- Protects a toy's two AA cells and wiring if a lead is shorted. It must recover by itself, as nobody can reach it to replace it.
- Running current is 0.97 A at 3 V. A stalled motor raises it to 1.7 A, but that branch has its own protection.
- Datum: the inner face of an ABS wall, at the centre line of the plus contact's tab.
- The tab is 4 mm wide and 0.2 thick, and lies flat on the wall for about 3 mm of height. One end of the part is soldered to it.
- The other end takes a 1 mm stranded wire, beside the tab.
- Room: 10 mm out from the wall.
- 100,000 a year.

Self-recovery means a resettable PTC fuse, bought as a radial part. Its hold current must exceed 0.97 A, also when the bulbs and the motor have warmed the closed toy. A 1.1 A fuse has a margin of 13 % at room temperature, but heat uses it up. Such a fuse holds about a sixth less at 40 °C, 1.1 × 0.83 = 0.91 A, which is 0.06 A short of the running current, and could cut out in normal play. So the next size is chosen, 1.35 A hold and 2.7 A trip, which still holds 1.35 × 0.83 = 1.12 A at 40 °C. A stall at 1.7 A lies between its hold and trip, which is acceptable because the motor's branch protects itself.

The leads are 0.5 mm wire, 5.1 apart. One lies flat along the contact's tab for soldering. The other then stands clear beside the 4 mm tab and takes the wire.

A tripped PTC gets hot, and ABS softens near 100 °C. Both leads are therefore cranked by 3 mm, which holds the body, 8.9 × 19 × 3, nearly 2 mm off the wall. It stays well inside the 10 mm of room. The height of a 1.35 A fuse differs by make, so the body is drawn as the largest of the usual 30 V ones, and the one that is bought must lie within it by its data sheet.

CAD program (build123d, mm):

```python
"""Fuse. A resettable fuse. Its cranked leads end on y = 0, and keep its body off the wall.

The origin is midway between the leads' ends, on their axes. The wall's face is y = 0.45, behind the tab (0.2) and half a lead (0.25).
The tab's centre line is x = -2.55, and z points up."""

import math
from build123d import *

DRAFT = 1.0
LEAST_DRAFT = 0.6  # ribs, pins and bores
FUSE_PITCH = 5.1


def outline(corners, inset=0):
    """A sketch through the corners, with its sides moved in by inset."""
    spots = [Vector(*c[:2]) for c in corners]
    radii = [c[2] if len(c) > 2 else 0 for c in corners]
    if sum(a.cross(b).Z for a, b in zip(spots, spots[1:] + spots[:1])) < 0:
        spots, radii = spots[::-1], radii[::-1]
    moved = []
    for before, spot, after, r in zip(spots[-1:] + spots[:-1], spots, spots[1:] + spots[:1], radii):
        a, b = (Vector(-way.Y, way.X).normalized() for way in (spot - before, after - spot))
        moved.append((spot + (a + b) * (inset / (1 + a.dot(b))), r - math.copysign(1, a.cross(b).Z) * inset if r else 0))
    with BuildSketch() as sketch:
        Polygon(*[spot for spot, _ in moved], align=None)
        for spot, r in moved:
            if r > 0.25:
                fillet(sketch.vertices().sort_by_distance(spot)[0], r)
    return sketch.sketch


def oblong(u0, u1, v0, v1, r=0):
    return [(u0, v0, r), (u1, v0, r), (u1, v1, r), (u0, v1, r)]


def prism(plane, profile, height, inset=0, edge=0, taper=DRAFT):
    """A drafted extrusion from the plane, with its top edge rounded."""
    with BuildPart() as part:
        extrude(outline(profile, inset) if isinstance(profile, list) else profile, height)
        if taper:
            draft(part.faces().filter_by(lambda f: abs(f.normal_at().Z) < 0.1), Plane.XY, taper)
        if edge:
            fillet(part.faces().sort_by(Axis.Z)[-1].edges(), edge)
    return plane * part.part


def turned(plane, corners, inset=0, arc=360):
    """A revolve of the corners (radius, height) about the plane's normal."""
    with BuildPart() as part:
        revolve(Plane.XZ * outline(corners, inset), Axis.Z, arc)
    return plane * part.part


def pin(plane, at, d, height, edge=0, taper=LEAST_DRAFT):
    """A round boss, peg or core pin that stands on the plane."""
    top = d / 2 - height * math.tan(math.radians(taper))
    return turned(plane.shift_origin(plane.from_local_coords(at)), [(0, 0), (d / 2, 0), (top, height, edge), (0, height)])


def level(z, up=1):
    """The plane at height z, looking up or (up -1, v = -y) down."""
    return Plane((0, 0, z), x_dir=(1, 0, 0), z_dir=(0, 0, up))


def ahead(depth, way=1):
    """The plane y = -depth, looking to -y, away from the wall, or (way -1, u = -x) to +y."""
    return Plane((0, -depth, 0), x_dir=(way, 0, 0), z_dir=(0, -way, 0))


with BuildPart() as part:
    add(prism(ahead(1.5), oblong(-4.45, 4.45, 6, 25, 1.5), 3, taper=0))  # room for the usual 30 V fuses of 1.35 A hold
    for x in (-FUSE_PITCH / 2, FUSE_PITCH / 2):
        add([pin(Plane.XY, (x, 0), 0.5, 4.4, taper=0), pin(ahead(0), (x, 4), 0.48, 3, taper=0), pin(level(3.6), (x, -3), 0.5, 3, taper=0)])

result = part.part
```
